- Design the pinion that a servo motor uses to turn a robot on its base.
- Datum: the motor's mounting face, z along its shaft. The shaft is 22 mm thick and ends at z 55. It has a 6 mm key from z 22 to 44 and an M6 thread in its end.
- Mating gear: 72 teeth, module 2, 20°, axis 90 mm away, teeth from z 63 to 79.
- The pinion runs in a 44 mm bore with its floor at z 81.
- Torque: 6.4 N m rated, 19.2 N m peak, in both directions. Speed: up to 2,600 rpm, in grease.
- 300 pieces a year.

At 90 mm and module 2 the pair has 90 teeth, which leaves 18 here. The tip diameter is 40 mm, so it clears the bore by 2 mm all round. The teeth run from z 62 to 79: they cover the gear's full face and stay 2 mm off the floor.

The root is only 31 mm across. Over the keyway that would leave 1.7 mm of metal, so the teeth sit beyond the shaft's end. A 34 mm sleeve holds the shaft, with 3.2 mm over the keyway. Between them a 30 mm neck, below the root, lets the hob run out. The keyway stops before it, while the bore runs on to z 55. A blind keyway couldn't be slotted: the tool would end each stroke against a wall 2.8 mm high. So the keyway ends in a run-out groove 29 mm across, from z 43 to 47. That clears the keyway's corners, which lie 28.2 mm across, and leaves 2.5 mm of sleeve around the groove and 2 mm between it and the neck.

An M6 screw, its head sunk in the toothed end, draws the bore's floor against the shaft. The key carries 19.2 / 0.011 = 1,750 N at peak. I choose 42CrMo4, turned, slotted, hobbed and hardened, because these teeth meet four times as often as the gear's.

The model, in build123d:

```python
"""J1 pinion."""

import math
from typing import NamedTuple
from build123d import *

X, Y, Z = Vector(1, 0, 0), Vector(0, 1, 0), Vector(0, 0, 1)
PITCH = {3: 0.5, 4: 0.7, 5: 0.8, 6: 1, 8: 1.25, 10: 1.5, 12: 1.75, 36: 1.5}
TAP_DRILL = {3: 2.5, 4: 3.3, 5: 4.2, 6: 5, 8: 6.8, 10: 8.5, 12: 10.2, 36: 34.5}
CLEARANCE = {3: 3.4, 4: 4.5, 5: 5.5, 6: 6.6, 8: 9, 10: 11, 12: 13.5}
LEAD_IN = 0.5


class Screws(NamedTuple):
    """A set of screws: where they enter their threads, the way to their heads, and the thickness that they clamp."""
    points: tuple
    way: Vector
    size: int
    length: float
    grip: float = 0
    through: float = 0  # the tapped wall's thickness, where the thread runs right through
    deep: float = 0  # how far the tap drill goes, where it runs on as a grease way
    fine: float = 0  # the pitch, if it isn't the coarse one

    @property
    def pitch(self):
        return self.fine or PITCH[self.size]

    @property
    def core(self):
        return self.size - self.fine if self.fine else TAP_DRILL[self.size]

    @property
    def thread(self):
        return self.through or math.ceil(self.length - self.grip + 1.5 * self.pitch)

    @property
    def drilled(self):
        return self.through or self.deep or self.thread + math.ceil(2 * self.pitch)

    def moved(self, place):
        shift = lambda p: (place * Pos(p)).position
        return self._replace(points=tuple(map(shift, self.points)), way=shift(self.way) - shift(Vector()))

    def within(self, place):
        return self.moved(place.inverse())


def polar(r, angle, centre=(0, 0)):
    return centre[0] + r * math.cos(math.radians(angle)), centre[1] + r * math.sin(math.radians(angle))


def frame(origin, z, x=None):
    return Plane(origin, x_dir=x or (Y if abs(Vector(z).X) > 0.99 else X), z_dir=z).location


def rect(x0, x1, y0, y1, r=0):
    return [(x0, y0, r), (x1, y0, r), (x1, y1, r), (x0, y1, r)]


class Motor(NamedTuple):
    frame: int
    corner: int
    flange: int
    body: int
    cap: tuple
    pilot: tuple
    bolts: int
    screw: int
    shaft: tuple
    socket: int
    sockets: tuple
    key: tuple  # width, from, to
    end_screw: int = 0


MOTOR_130 = Motor(130, 40, 12, 145, (94, 33), (110, 6), 145, 8, (22, 55), 24, ((-20, 77, -100), (20, 77, -130)), (6, 22, 44), 6)
KEY_HIGH, KEY_ROOM = {3: 1.2, 4: 1.5, 5: 2, 6: 2.5}, 0.3  # DIN 6885: how far a key of that width stands out of its shaft; the room over it
MODULE, GEAR_TEETH, PINION_TEETH, BACKLASH = 2, 72, 18, 0.08
J1_MOTOR_ANGLE, J1_MOTOR_Z = 3.5 * 360 / 16, 345  # the motor's place on the robot; the pinion itself is drawn from the motor's mounting face
J1_MOTOR_AT = polar(MODULE * (GEAR_TEETH + PINION_TEETH) / 2, J1_MOTOR_ANGLE)
J1_MOTOR = frame((*J1_MOTOR_AT, J1_MOTOR_Z), -Z, -X)
PINION_SLEEVE = (34, 17, 49)
PINION_NECK = 30
PINION_TEETH_Z = (62, 79)


def shaft_screw(motor, place, length, grip):
    return Screws((Z * motor.shaft[1],), Z, motor.end_screw, length, grip).moved(place)


J1_SHAFT_SCREW = shaft_screw(MOTOR_130, J1_MOTOR, 30, 18)
PINION_OUTSIDE = [(PINION_SLEEVE[0] / 2, PINION_SLEEVE[1]), (PINION_SLEEVE[0] / 2, PINION_SLEEVE[2]), (PINION_NECK / 2, PINION_SLEEVE[2]), (PINION_NECK / 2, PINION_TEETH_Z[0])]
KEYWAY_END = PINION_SLEEVE[2] - 3
RUN_OUT = (29, KEYWAY_END - 3, KEYWAY_END + 1)  # the groove in which the slotting tool ends its stroke: diameter, from, to


def sketch(corners, place=Pos(), inset=0):
    """A face inside corners (x, y, radius), drawn in by inset."""
    points = [Vector(c[0], c[1]) for c in corners]
    if sum(a.cross(b).Z for a, b in zip(points, points[1:] + points[:1])) < 0:
        return sketch(corners[::-1], place, inset)
    bends = []
    for k, corner in enumerate(corners):
        into, out = (points[k] - points[k - 1]).normalized(), (points[(k + 1) % len(points)] - points[k]).normalized()
        turn = math.atan2(into.cross(out).Z, into.dot(out))
        inward = Z.cross(into + out).normalized()
        tip = points[k] + inward * (inset / math.cos(turn / 2))
        r = max(corner[2] - math.copysign(1, turn) * inset, min(corner[2], 3)) if len(corner) > 2 and corner[2] else 0
        run = r * abs(math.tan(turn / 2))
        bends.append((tip - into * run, tip + inward * math.copysign(r / math.cos(turn / 2) - r, turn), tip + out * run))
    edges = []
    for (start, middle, end), (following, _, _) in zip(bends, bends[1:] + bends[:1]):
        if (end - start).length > 1e-6:
            edges.append(Edge.make_three_point_arc(start, middle, end))
        if (following - end).length > 1e-6:
            edges.append(Edge.make_line(end, following))
    return place * Face(Wire(edges))


def turned(profile, place=Pos(), mode=Mode.ADD):
    """Revolves corners (radius, z, fillet) about the z of place."""
    revolve(sketch(profile, place * Rot(90, 0, 0)), Axis(place), mode=mode)


def bore(d, depth, place, lead=LEAD_IN):
    """A bore with its lead-in, down from the plane of place."""
    turned([(0, -depth), (d / 2, -depth), *([(d / 2, -lead)] if lead else []), (d / 2 + lead, 0), (0, 0)], place, Mode.SUBTRACT)


def seats(screws, lift=0):
    return [Plane(p + screws.way * lift, z_dir=screws.way).location for p in screws.points]


def holes(places, profile):
    tool = Solid.revolve(sketch(profile, Rot(90, 0, 0)), 360, Axis.Z)
    add([place * tool for place in places], mode=Mode.SUBTRACT)


def clear(screws, spot=0, above=30):
    """Clearance holes through what the screws clamp, with a counterbore or spot face of that diameter."""
    r = CLEARANCE[screws.size] / 2
    top = [(spot / 2, screws.grip), (spot / 2, screws.grip + above), (0, screws.grip + above)] if spot else [(0, screws.grip)]
    holes(seats(screws), [(0, 0), (r, 0), (r, screws.grip), *top])


def flipped(place):
    return place * Rot(180, 0, 0)


def involute(teeth, module, backlash, step=None):
    """One tooth's flank from root to tip, as (radius, half angle)."""
    pitch = teeth * module / 2
    base, root, tip = pitch * math.cos(math.radians(20)), pitch - 1.25 * module, pitch + module
    unwound = lambda r: math.degrees(math.tan(a := math.acos(min(base / r, 1))) - a)
    half = 90 / teeth - math.degrees(backlash / 2 / pitch) + unwound(pitch)
    start = max(base, root)
    return [(r, half - unwound(r)) for r in [root] * (base > root) + [start + (tip - start) * k / 4 for k in range(5)]]


def gear_sketch(teeth, place):
    flank, edges = involute(teeth, MODULE, BACKLASH), []
    for k in range(teeth):
        mid = 360 * k / teeth
        up, down = ([Vector(*polar(r, mid + s * a)) for r, a in flank] for s in (-1, 1))
        for points in (up, down):
            edges += [Edge.make_spline(points[-5:]), *([Edge.make_line(*points[:2])] if len(points) > 5 else [])]
        edges.append(Edge.make_three_point_arc(up[-1], polar(flank[-1][0], mid), down[-1]))
        edges.append(Edge.make_three_point_arc(down[0], polar(flank[0][0], mid + 180 / teeth), polar(flank[0][0], mid + 360 / teeth - flank[0][1])))
    return place * Face(Wire(edges))


def keyway(d, width, z0, z1):
    extrude(sketch(rect(0, d / 2 + KEY_HIGH[width] + KEY_ROOM, -width / 2, width / 2), Pos(0, 0, z0)), z1 - z0, mode=Mode.SUBTRACT)  # DIN 6885


z0, z1 = PINION_TEETH_Z
with BuildPart() as pinion:
    extrude(gear_sketch(PINION_TEETH, Pos(0, 0, z0)), z1 - z0, dir=Z)
    turned([(0, PINION_SLEEVE[1]), *PINION_OUTSIDE, (0, z0)])
    bore(MOTOR_130.shaft[0], MOTOR_130.shaft[1] - PINION_SLEEVE[1], flipped(Pos(0, 0, PINION_SLEEVE[1])))
    turned([(0, RUN_OUT[1]), (RUN_OUT[0] / 2, RUN_OUT[1]), (RUN_OUT[0] / 2, RUN_OUT[2]), (0, RUN_OUT[2])], mode=Mode.SUBTRACT)
    keyway(MOTOR_130.shaft[0], MOTOR_130.key[0], PINION_SLEEVE[1], KEYWAY_END)
    clear(J1_SHAFT_SCREW.within(J1_MOTOR), 11)

result = pinion.part
```
